Two bolts have to press evenly on the packing round a valve stem, and this part spreads their pull. Crews retighten it now and then.

Datum: the stem's axis at the mouth of the stuffing box. The part rests on a sleeve, 65.7 mm outside and 50.5 mm inside, whose top lies 18 mm above the mouth and sinks by up to 11 mm as the packing settles. Two M10 threads in the mouth's face stand 48 mm either side of the axis. The stem, 50 mm, turns through the middle and must not be touched.

The yoke is lowered over the assembled gland, and its bore is 130 mm.

At the 15 bar shell test the packing pushes back with 2.2 kN; tightening can add to that. The place is damp and may flood. Yearly need: 400.

This is a flat beam between two bolts with a hole in its middle, so I laser cut it from 12 mm S235 plate and paint it. The cutter makes outline and holes in one go.

The weakest section lies beside the hole, where 80 - 52 = 28 mm of width remain. Each bolt pulls with 1.1 kN, about 29 mm from where its half of the sleeve presses. That gives 1,100 × 29 / (28 × 12² / 6) = 47 MPa. With 235 MPa to yield, there is ample room for tightening.

The hole is 52 mm: larger than the sleeve's bore, so the sleeve does the guiding, yet small enough to rest on most of its end. Even with the 0.5 mm by which the plate can shift on its bolts, in 11 mm holes, it stays clear of the stem.

Ears of 16 mm radius surround the bolts. They make the part 128 mm long, which just passes the yoke's 130 mm bore.

The part in FreeCAD (millimetres):

```python
"""Gland flange. Origin: on the stem's axis in the underside, 18 mm above the mouth of the stuffing box until the packing settles."""

import math

import FreeCAD as App
import Part
from FreeCAD import Vector

STEM_D = 50
GLAND_T, GLAND_BOLT_X = 12, 48


def polar(r, angle):
    return Vector(r * math.cos(math.radians(angle)), r * math.sin(math.radians(angle)), 0)


def circle_of(r, count, start=0):
    return [polar(r, start + 360 * k / count) for k in range(count)]


GLAND_BOLTS = circle_of(GLAND_BOLT_X, 2)


def eared(r, places, ear):
    """A round flange that runs out along tangents into an ear at each place."""
    edges = []
    for k, place in enumerate(places):
        after = places[(k + 1) % len(places)]  # places run counterclockwise
        way = math.degrees(math.atan2(place.y, place.x))
        way_after = way + (math.degrees(math.atan2(after.y, after.x)) - way) % 360
        spread = math.degrees(math.acos((r - ear) / place.Length))
        spread_after = math.degrees(math.acos((r - ear) / after.Length))

        ear_start = place + polar(ear, way - spread)
        ear_end = place + polar(ear, way + spread)
        rim_start = polar(r, way + spread)
        rim_end = polar(r, way_after - spread_after)
        rim_middle = polar(r, (way + spread + way_after - spread_after) / 2)

        edges += [
            Part.Arc(ear_start, place + polar(ear, way), ear_end).toShape(),
            Part.LineSegment(ear_end, rim_start).toShape(),
            Part.Arc(rim_start, rim_middle, rim_end).toShape(),
            Part.LineSegment(rim_end, after + polar(ear, way_after - spread_after)).toShape(),
        ]
    return Part.Face(Part.Wire(edges))


flange = eared(40, GLAND_BOLTS, 16).extrude(Vector(0, 0, GLAND_T))
flange = flange.cut(Part.makeCylinder((STEM_D + 2) / 2, GLAND_T))
for place in GLAND_BOLTS:
    flange = flange.cut(Part.makeCylinder(11 / 2, GLAND_T, place))

result = flange
Part.show(result)
```
